A rope loop keeps a climbing robot in the middle of its ladder. It runs over pulleys on two carriers, each clamped to a round rung. This part is the other half of that clamp.

Measured from the rung's axis:
- The rung is 30 mm in diameter, polished stainless tube.
- The carrier is 12 mm thick and 66 mm wide, and ends 0.5 mm short of the axis.
- It has two M6 threads, 16 mm deep, 24 mm each side of the axis and in the middle of its thickness.
- Two falls of rope at 150 N each pull the carrier away from this part.
- With the robot at the foot of its climb, its fall leans out by 35 degrees from the lower carrier. It then passes the rung's axis at 28 mm and the other fall at 72.5 mm, which turns the carrier about the rung with 6.7 Nm.
- The clamp must grip without marking out or drilling the rung, and come off again.

Six a year, for indoor use.

A flat block with half a bore is enough, so it is cut by laser from the carrier's 12 mm thickness of 6061-T6. Only the two screw holes, 6.6 mm, are drilled from the edge.

- Its lower edge stays 0.5 mm off the axis. With the carrier's own 0.5 mm this leaves a 1 mm gap, so the screws close on the rung and not on each other's halves.
- It is 66 mm wide, flush with the carrier. Each screw hole then has 5.7 mm of metal on both sides, toward the bore and toward the end.
- It rises 22 mm above the axis, which leaves 7 mm over the rung. The rope's 300 N across the 48 mm between screws gives at most 3.6 Nm, or 37 MPa in that 12 x 7 mm section.
- The screws bend that section more than the rope does, because the gap stays open. An M6 screw's usual 10 Nm pulls with about 8 kN and would bend the cap for good. So the screws go in with threadlocker, and the cap as drawn lets them be tightened to 0.8 Nm only. Each then pulls with about 670 N, against the rope's 150 N. At 24 mm from the axis that is at most 16 Nm, or 163 MPa. With the rope's 37 MPa it makes 200 MPa, and 6061-T6 yields at 240 MPa.
- At 0.8 Nm the clamp doesn't surely grip. Cap and carrier each press on the rung with 1.34 kN, which at a friction of 0.15 holds 6.0 Nm, and the rope turns the carrier with up to 6.7 Nm. So the cap must rise 30 mm above the axis instead of 22 mm, with M6 x 45 screws tightened to 2 Nm. Each then pulls with about 1.67 kN, and the clamp holds 15 Nm. The section over the rung becomes 12 x 15 mm and sees at most 97 MPa, the rope's pull included.

The part in CadQuery (millimetres):

```python
"""Pulley cap."""

import cadquery as cq

CLEAR = {3: 3.4, 4: 4.5, 5: 5.5, 6: 6.6, 8: 9, 10: 11, 12: 13.5}
RUNG_D = 30
CARRIER_T, CARRIER_HALF, CLAMP_AT, CLAMP_GAP, CAP_HIGH = 12, 33, 24, 1, 22

cap = (
    cq.Workplane("XY")
    .moveTo(0, (CAP_HIGH + CLAMP_GAP / 2) / 2)
    .rect(2 * CARRIER_HALF, CAP_HIGH - CLAMP_GAP / 2)
    .extrude(CARRIER_T)
    .edges("|Z and >Y")
    .fillet(3)
    .faces(">Z")
    .workplane(origin=(0, 0, 0))
    .hole(RUNG_D)
    .faces(">Y")
    .workplane(origin=(0, 0, CARRIER_T / 2))
    .pushPoints([(way * CLAMP_AT, 0) for way in (-1, 1)])
    .hole(CLEAR[6], CAP_HIGH)
)

result = cap
```
